- Turns flat on a drone's deck and ties four folding booms together. Datum: its centre.
- Guides: four fixed discs at radius 155 mm, at 0 degrees and every 90, 13.8 mm across. Pads below and guide caps above leave a slot 4.2 mm high.
- Links: four posts with 9 mm feet and M4 screws, at radius 172 mm, at -14 degrees and every 90 from there. Each pushes or pulls up to 170 N.
- Latches: two, opposite each other, pivoting at (194, 0). The tooth has a round end of 3 mm radius, centred at (176, -26) when home, and swings out 12 degrees.
- It locks open, and again after turning 58.6 degrees anticlockwise. It must stop against the guides about 0.3 degrees beyond each place.
- Latch bodies come in to radius 183 mm when home. Swung out, each latch rests its thumb piece on the ring's outer edge at radius 180 mm, which stops it at the 12 degrees.
- Outdoors, worked by hand, 300 a year.

The guides set the inner edge: 162 mm radius runs 0.1 mm clear of them. The outer edge is at 180 mm, so the band is 18 mm wide and holds the 9 mm post feet with 3.5 mm or more on either side. A thickness of 4 mm leaves 0.2 mm in the guides' slot.

Each latch gets two notches, 58.6 degrees apart. They fit the tooth with 0.05 mm at the bottom and widen outward, so the tooth finds its way in and then takes up the play. About 13 mm of the band remains behind a notch.

Two round lugs on the inner edge meet the guides at the ends of the travel, so no separate stops are needed.

The outline is routed from 6061 plate in one setting, with a 6 mm cutter to suit the notches. No router can cut the four inside corners beside the lugs sharp, so they have a 3 mm radius, and still clear the guides by about 1 mm. The four M4 threads go right through and are tapped in a jig.

The part in build123d (millimetres):

```python
"""Fold ring."""

import math
from build123d import *

Z = Vector(0, 0, 1)
CUT = Mode.SUBTRACT
HANGING = (Align.CENTER, Align.CENTER, Align.MAX)


def polar(radius, angle):
    return radius * math.cos(math.radians(angle)), radius * math.sin(math.radians(angle))


def turn_xy(point, angle):
    return polar(math.hypot(*point), math.degrees(math.atan2(point[1], point[0])) + angle)


TWIST = -29
SIDE_ANGLES = [TWIST + 90 * k for k in range(4)]
HINGE, FOLD, OVER_TRAVEL = (220, -180), 90, 0.5  # the open stops lie beyond the latched place, so that the latches always drop in
CRANK = (120, 2)  # the link's post, from the hinge
RING_R = (162, 180)
RING_T = 4
RING_PIN_R, RING_PIN_ANGLE = 172, 15
GUIDE_D = 13.8
GUIDE_AT, LUG_AT, LUG_R = 155, 157, 4
LUG_ANGLE = math.degrees(math.acos((GUIDE_AT ** 2 + LUG_AT ** 2 - (GUIDE_D / 2 + LUG_R) ** 2) / (2 * GUIDE_AT * LUG_AT)))
LINK_OUTER, LINK_INNER = (HINGE[0] + CRANK[0], HINGE[1] + CRANK[1]), polar(RING_PIN_R, RING_PIN_ANGLE)
LINK_L = math.dist(LINK_OUTER, LINK_INNER)


def ring_angle(fold):
    """How far the ring has turned when the booms are folded so far."""
    x, y = (h + c for h, c in zip(HINGE, turn_xy(CRANK, fold)))
    reach = math.hypot(x, y)
    return math.degrees(math.atan2(y, x) + math.acos((reach ** 2 + RING_PIN_R ** 2 - LINK_L ** 2) / (2 * reach * RING_PIN_R))) - RING_PIN_ANGLE


RING_OVER, RING_STOWED, RING_TRAVEL = ring_angle(-OVER_TRAVEL), ring_angle(FOLD - OVER_TRAVEL), ring_angle(FOLD)
LATCH_R = 194
LATCH_LIFT = 12
TOOTH = (-18, -26)
TOOTH_R = 3


def facing(point, way=Z):
    """A place whose z points out of a face."""
    return Plane(Vector(point), z_dir=Vector(way)).location


def spots(points, z=0.0, way=Z):
    return [facing((x, y, z), way) for x, y in points]


def drill(d, depth, places):
    with Locations(*places):
        Cylinder(d / 2, depth, align=HANGING, mode=CUT)


def belt(*wheels):
    """The face inside a belt round wheels (x, y, radius), given anticlockwise."""
    leaves = [math.degrees(math.atan2(b[1] - a[1], b[0] - a[0]) - math.acos((a[2] - b[2]) / math.dist(a[:2], b[:2]))) for a, b in zip(wheels, wheels[1:] + wheels[:1])]
    rim = lambda wheel, angle: Vector(wheel[:2]) + Vector(polar(wheel[2], angle))
    edges = []
    for k, wheel in enumerate(wheels):
        first, last = leaves[k - 1], leaves[k]
        edges.append(Edge.make_three_point_arc(rim(wheel, first), rim(wheel, first + (last - first) % 360 / 2), rim(wheel, last)))
        edges.append(Edge.make_line(rim(wheel, last), rim(wheels[(k + 1) % len(wheels)], last)))
    return Face(Wire(edges))


def on_sides(points):
    return [turn_xy(p, angle) for angle in SIDE_ANGLES for p in points]


with BuildPart() as ring:
    with BuildSketch():
        Circle(RING_R[1])
        Circle(RING_R[0], mode=CUT)
        for latched in (0, RING_STOWED):  # tapered notches hold the booms open and folded
            with PolarLocations(LATCH_R, 2, -latched):
                add(belt((*TOOTH, TOOTH_R + 0.05), (*turn_xy(TOOTH, LATCH_LIFT), TOOTH_R + 0.8)), mode=CUT)
        add([belt((*polar(LUG_AT, angle), LUG_R), (*polar(RING_R[0] + 5, angle), LUG_R)) for angle in (LUG_ANGLE - RING_OVER, 90 - LUG_ANGLE - RING_TRAVEL)])  # meet the guides at each end of the fold
    extrude(amount=RING_T)
    drill(4, RING_T, spots(on_sides([LINK_INNER]), RING_T))
    fillet([e for e in ring.edges().filter_by(Axis.Z) if abs(math.hypot(e.center().X, e.center().Y) - RING_R[0]) < 0.01], 3)  # the corners beside the lugs, for the 6 mm cutter

result = ring.part
```
